- The sliding lower bar of a leg brace; it sets the distance from knee to ankle and carries the foot's joint.
- Datum: knee axis, x down the shank.
- Guide: 30.3 × 12.3 mm inside, from x = 71 to 261 mm, plastic at the edges.
- The bar's lower end must stand at x = 318 to 428, in steps of 10. A 5 mm spring pin at x = 212 enters the rear edge by 4.5 mm.
- The bar's inner end may come up to x = 68. An M3 stop screw goes in 6 mm from that end.
- Ankle strut: a tang 22 mm wide and 5 mm thick overlaps the lower 56 mm on the wearer's side, with four M3 screws, flush. Two screws sit 49.5 mm above the bar's end, 6.2 mm to each side of its middle; the others sit 29 and 8 mm above the end, 6.2 mm to the rear. The strut's spring housing stands 14 mm proud over the front half of the lower 44 mm.
- The ankle lies 42 mm below the bar's end.
- Worst load: the knee's 110 Nm held at the ankle alone, so 234 N across the bar's width at full length.
- Handled and sweated on daily; 120 a year.

From x = 68 to 318 the bar is 250 mm long. I make it 30 × 12 mm to fill the guide, from 7075, and round its long edges by 3 mm because part of it is bare. Hard anodising resists the sliding.

Twelve slots in one edge give the 110 mm of travel. Each is 5.1 mm along the bar but 5.7 mm across it, so the guide takes any twist before the pin does.

Drawn fully out, the bar leaves the guide 209 mm above the ankle: 234 N × 0.209 m = 49 Nm. A slot lies there, and a groove too, and the section that remains sees about 46 MPa before the notch's effect. So the groove is affordable: 14 mm wide, 7 mm deep and 172 mm long, it saves about 47 g.

At the lower end a 5 mm deep pocket takes the tang, so the tang adds no thickness; only the strut's spring housing stands proud, and the screws keep clear of it. The pocket is 0.4 mm wider than the tang, so the four screws hold it straight, and if they slip, the pocket's sides stop it after about 0.4°.

The part in build123d (millimetres):

```python
"""Shank bar."""

import math
from functools import cache
from build123d import *

THIGH_SET, SHANK_SET = (360, 470), (318, 428)  # shortest and longest, both for wearers of about 1.5 to 1.9 m
STEP = 10
BAR_W = 30
BAR_T = 12
BAR_EDGE = 3
BAR_HOME = 68
SHANK_BAR = SHANK_SET[0] - BAR_HOME
TRAVEL = THIGH_SET[1] - THIGH_SET[0]
LOCK_X = 212
LOCK_D = 5
LOCK_HOLE_DEPTH = 6
STOP_SCREW_X = 6
LOCK_SLOT = (LOCK_D + 0.1, LOCK_D + 0.7)  # along a bar and across it, so that the channel takes the bar's twist before the pin does
LOCK_HOLES = [LOCK_X - BAR_HOME - k for k in range(0, TRAVEL + 1, STEP)]  # from a bar's inner end
STRUT_T = 5
LAP = 56
LAP_BOLTS = [(-49.5, -6.2), *[(x, 6.2) for x in (-49.5, -29, -8)]]


def chamfered(profile):
    """(diameter, z) corners as (radius, z) points; a third number breaks that corner."""
    points = [Vector(c[0] / 2, c[1]) for c in profile]
    out = []
    for k, (corner, here) in enumerate(zip(profile, points)):
        near = (points[k - 1], points[(k + 1) % len(points)])
        out += [here + (other - here).normalized() * corner[2] for other in near] if len(corner) > 2 else [here]
    return [(p.X, p.Y) for p in out]


def turned(profile, mode=Mode.ADD):
    """Revolves (diameter, z) corners about Z."""
    with BuildSketch(Plane.XZ) as half:
        Polygon(*chamfered(profile), align=None)
    revolve(half.sketch, Axis.Z, mode=mode)


def slab(sketch, z0, z1, mode=Mode.ADD, plane=Plane.XY):
    """Extrudes a sketch between two heights above a plane."""
    extrude(plane.offset(z0) * sketch, z1 - z0, dir=plane.z_dir, mode=mode)


def panel(x, y, width, height, radius):
    with BuildSketch() as outline:
        with Locations((x, y)):
            RectangleRounded(width, height, radius)
    return outline.sketch


def up(points, z):
    return [Pos(x, y, z) * Rot(180, 0, 0) for x, y in points]


def bores(places, steps, mode=Mode.SUBTRACT):
    """A round feature at each place, from (diameter, depth) corners."""
    with BuildPart() as tool:
        turned([(0, -steps[0][1]), *[(d, -depth) for d, depth in steps], *([(0, -steps[-1][1])] if steps[-1][0] else [])])
    with Locations(*places):
        add(tool.part, mode=mode)


def point(d):
    """Length of a 118 degree drill point."""
    return d / 2 / math.tan(math.radians(59))


def holes(places, d, depth, blind=False, lead=0):
    mouth = [(d + 2 * lead, 0), (d, lead)] if lead else [(d, 0)]
    bores(places, [*mouth, (d, depth), *([(0, depth + point(d))] if blind else [])])


ROUND_PILOT = 2  # radius of the round-over cutter's pilot


def rounded_edges(place, run):
    """The four long edges of a bar, rounded from its inner end over run, where the cutter leaves them."""
    r, pilot = BAR_EDGE, ROUND_PILOT
    with BuildSketch(Plane.YZ) as side:
        with BuildLine():
            Polyline((pilot, -r), (0, -r), (0, 1), (pilot + r, 1), (pilot + r, 0))
            RadiusArc((pilot + r, 0), (pilot, -r), -r)
        make_face()
    with BuildPart() as cutter:
        revolve(side.sketch, Axis.Z)
        extrude(side.sketch, run + 10, dir=(-1, 0, 0))
        mirror(about=Plane.XZ)
    with Locations(*[place * Pos(0, 0, BAR_T / 2) * Rot(turn, 0, 0) * Pos(run, side * (BAR_W / 2 + pilot), BAR_T / 2)
                     for turn in (0, 180) for side in (-1, 1)]):
        add(cutter.part, mode=Mode.SUBTRACT)


def lock_slot(x):
    """Seen on the bar's edge: X along the bar, Y across its thickness."""
    with BuildSketch() as slot:
        with Locations((x, BAR_T / 2)):
            SlotOverall(LOCK_SLOT[1], LOCK_SLOT[0], 90)
    return slot.sketch


def lock_holes(place):
    """The row of slots for the lock and the thread of the stop screw"""
    for x in LOCK_HOLES:
        slab(lock_slot(x), -BAR_W / 2, LOCK_HOLE_DEPTH - BAR_W / 2, Mode.SUBTRACT, Plane(place * Plane.XZ.location))
    holes([place * Pos(STOP_SCREW_X, 0, BAR_T)], 3, BAR_T)


BAR_GROOVE = (14, 7)
SHANK_GROOVE = ((16 - SHANK_BAR - LAP - 6) / 2, 0, SHANK_BAR - LAP - 22, BAR_GROOVE[0], 6)
STRUT_TANG, LAP_THREAD = 22, (5.3, 6.1)
TANG_POCKET = (-LAP / 2 + 4, 0, LAP + 8, STRUT_TANG + 0.4, 3.2)


@cache
def make_shank_bar():
    """Its origin is its lower end."""
    inner = Pos(-SHANK_BAR, 0)
    with BuildPart() as bar:
        slab(panel(-SHANK_BAR / 2, 0, SHANK_BAR, BAR_W, 1), 0, BAR_T)
        rounded_edges(inner, SHANK_BAR + 10)
        lock_holes(inner)
        slab(panel(*TANG_POCKET), 0, STRUT_T, Mode.SUBTRACT)  # takes the strut's tang
        slab(panel(*SHANK_GROOVE), 0, BAR_GROOVE[1], Mode.SUBTRACT)
        bores(up(LAP_BOLTS, STRUT_T), [(3, 0), (3, LAP_THREAD[0]), (2.5, LAP_THREAD[0]), (2.5, LAP_THREAD[1])])
    return bar.part


result = make_shank_bar()
```
